- Bridges the seam between two ceramic cards in a power module, joining a DC track on one to its partner on the other.
- Datum: mid-seam, on the tracks' top faces. The track edges are at x = ±1.2, both at the same height.
- Five of these in parallel share 50 A. The narrower pair of tracks is 5 mm wide.
- The welding tool is 1.0 mm wide, and welds spread to 1.5 times the conductor's width; keep them 0.4 mm from a track's edge.
- The seam opens and closes by up to 0.05 mm as the module warms and cools.
- Soft insulating gel covers everything to 4.3 mm above the tracks; keep 1 mm of it overhead.
- Two million a year, placed by machine.

A rigid strap would work its joints loose as the seam moves; a thin arched wire just flexes. Soft aluminium of 0.4 mm is fed from a spool, welded cold by ultrasound, looped and cut in place, so no loose part is handled.

Each wire carries 10 A. Over about 6 mm it has 1.3 mΩ and loses 0.13 W, which warms its middle by under 5 K. Five wires at 0.9 mm pitch span 3.6 mm and fit on the 5 mm track.

The welds are 5 mm apart, centred at x = ±2.5. With 0.4 mm of flat heel toward the seam before the bend begins, 0.9 mm is left to the track's edge.

The loop rises 1 mm at 50° and turns on a 0.6 mm radius, 1.5 diameters, so the wire isn't kinked where it flexes. Its top is about 1.4 mm above the copper, well under the gel.

The model, in OpenSCAD:

```openscad
// Link bond.

$fn = 96;

HEAVY = 0.4;
WIRE_SLOPE = 50;
SQUASH = 0.02;
// WIRE_R, TAIL and HEEL are in wire diameters, all other lengths in mm
WIRE_R = 1.5;
TAIL = 1.25;
HEEL = 1.75;
LINK_SPAN = 5;
LOOP = 1;
BEND_STEPS = 16;

// Corners [x, z] of a loop's centre line; the first weld is at the origin.
function bond_corners(d, span, loop) =
    let (z = d / 2 - SQUASH, run = loop / tan(WIRE_SLOPE), tail = TAIL * d, heel = HEEL * d)
    [
        [-tail, z],
        [heel, z],
        [heel + run, z + loop],
        [span - heel - run, z + loop],
        [span - heel, z],
        [span + tail, z]
    ];

function heading(p, q) = atan2(q[1] - p[1], q[0] - p[0]);

// Stations [x, z, heading] round a corner b, between a and c, at bend radius r.
function bend(a, b, c, r) =
    let (
        a0 = heading(a, b),
        turn = heading(b, c) - a0,
        s = sign(turn),
        setback = r * tan(abs(turn) / 2),
        centre = b - setback * [cos(a0), sin(a0)] + s * r * [-sin(a0), cos(a0)]
    )
    [
        for (i = [0 : BEND_STEPS])
            let (h = a0 + turn * i / BEND_STEPS)
            [centre[0] + s * r * sin(h), centre[1] - s * r * cos(h), h]
    ];

// Round wire of diameter d through stations [x, z, heading] in the XZ plane.
module wire(d, path) {
    n = $fn;
    last = len(path) - 1;
    points = [
        for (p = path, j = [0 : n - 1])
            let (t = 360 * j / n, u = d / 2 * sin(t))
            [p[0] - u * sin(p[2]), d / 2 * cos(t), p[1] + u * cos(p[2])]
    ];
    sides = [
        for (i = [0 : last - 1], j = [0 : n - 1])
            let (k = (j + 1) % n)
            [i * n + k, i * n + j, (i + 1) * n + j, (i + 1) * n + k]
    ];
    ends = [
        [for (j = [0 : n - 1]) j],
        [for (j = [n - 1 : -1 : 0]) last * n + j]
    ];
    polyhedron(points = points, faces = concat(sides, ends), convexity = 4);
}

module make_bond(d, span, loop) {
    // The welds are drawn round; they spread to 1.5 diameters
    c = bond_corners(d, span, loop);
    end = len(c) - 1;
    wire(d, [
        [c[0][0], c[0][1], heading(c[0], c[1])],
        for (i = [1 : end - 1]) each bend(c[i - 1], c[i], c[i + 1], WIRE_R * d),
        [c[end][0], c[end][1], heading(c[end - 1], c[end])]
    ]);
}

make_bond(HEAVY, LINK_SPAN, LOOP);
```
